Side cover wanted for the dry bay of a bench cabinet that holds a 350 W supply and motor controls. It also carries the exhaust fan. Coordinates: y back from the deck's front edge, z up from the bench.

The opening runs from the floor at z = 12 to the deck at z = 382. The panel in front ends at y = 131.5, and the rear panel's inner face is at y = 487. Two posts take M6 screws in slot nuts at y = 147 and 472, each at z = 32 and 362.

The fan is 92 mm square and 14 mm thick, weighs 70 g, and has holes on an 82.5 mm square. Its centre is at y = 251, z = 265, and it blows outward. Fingers must not reach the blades. Provide a place for an M4 earth stud at y = 420, z = 90. The cover comes off for service. 120 a year.

Posts, floor and deck carry the cabinet, so this panel only closes it and holds a light fan. A flat 1.5 mm sheet of 5052-H32 does that. It is laser cut in one pass and powder coated, with no bends.

It measures 354.5 x 369 mm, leaving 0.5 mm at floor and deck and a 1 mm seam in front. Four 6.6 mm holes give the M6 screws room to find their sliding nuts.

The grille is cut into the sheet, which saves a separate guard. It has 101 holes of 7 mm, too small for a finger, in a honeycomb with 2 mm webs. The outermost columns have only eight holes, which leaves 5 mm of metal beside the fan's fixings. These are four 3 mm holes for pressed-in studs, so the fan is bolted from inside and none of its screws show. A 4 mm hole takes the earth stud. The coat insulates, so the stud's thread and a 10 mm circle round it on the inner face are masked, and the earth lug lies on bare metal. The threads of the fan's four studs are masked too, or their nuts wouldn't go on.

The part in CadQuery (millimetres):

```python
"""Right panel, drawn flat: x is the brief's y, y is its z, and z = 0 is the panel's inner face."""

import cadquery as cq

PLATE = 10  # floor and deck
PAD = 2  # rubber feet
FLOOR_TOP = PAD + PLATE
POST_LENGTH = 370
DECK_UNDER = FLOOR_TOP + POST_LENGTH
SHEET = 1.5
PANEL_GAP = 0.5
PANEL_HEIGHT = POST_LENGTH - 2 * PANEL_GAP
SEAM_Y = 132
PROFILE = 30  # slot 8 profile
REAR_POST_Y = 472
REAR_Y = REAR_POST_Y + PROFILE / 2
SLOT_YS = (SEAM_Y - PROFILE / 2, SEAM_Y + PROFILE / 2, REAR_POST_Y)
PANEL_SCREW_ZS = (FLOOR_TOP + 20, DECK_UNDER - 20)
VENT_AT, VENT_HOLE, VENT_PITCH, VENT_ROWS = (251, 265), 7, (7.8, 9), (8, 9, 10, 9, 10, 9, 10, 9, 10, 9, 8)
FAN_HOLES = 82.5
SIDE_EARTH_AT = (420, 90)
CLEAR = {2: 2.4, 2.5: 2.9, 3: 3.4, 4: 4.5, 5: 5.5, 6: 6.6, 8: 9}


def corners_of(width, depth, at=(0, 0)):
    return [(at[0] + sx * width / 2, at[1] + sy * depth / 2) for sx, sy in ((-1, -1), (1, -1), (1, 1), (-1, 1))]


PANEL_Z = (FLOOR_TOP + PANEL_GAP, DECK_UNDER - PANEL_GAP)


def honeycomb(at):
    return [(at[0] + (i - (len(VENT_ROWS) - 1) / 2) * VENT_PITCH[0], at[1] + (j - (rows - 1) / 2) * VENT_PITCH[1]) for i, rows in enumerate(VENT_ROWS) for j in range(rows)]


PANEL_MID = sum(PANEL_Z) / 2
SIDE_SCREWS = [(y, z) for y in SLOT_YS[1:] for z in PANEL_SCREW_ZS]
FAN_STUDS = corners_of(FAN_HOLES, FAN_HOLES, VENT_AT)
DRILLED = {CLEAR[6]: SIDE_SCREWS, VENT_HOLE: honeycomb(VENT_AT), 3: FAN_STUDS, 4: [SIDE_EARTH_AT]}

result = (
    cq.Workplane("XY")
    .moveTo((REAR_Y + SEAM_Y + PANEL_GAP) / 2, PANEL_MID)
    .rect(REAR_Y - SEAM_Y - PANEL_GAP, PANEL_HEIGHT)
    .extrude(SHEET)
    .edges("|Z")
    .fillet(1)
)
for diameter, spots in DRILLED.items():
    result = result.faces(">Z").workplane(origin=(0, 0, 0)).pushPoints(spots).hole(diameter)
```
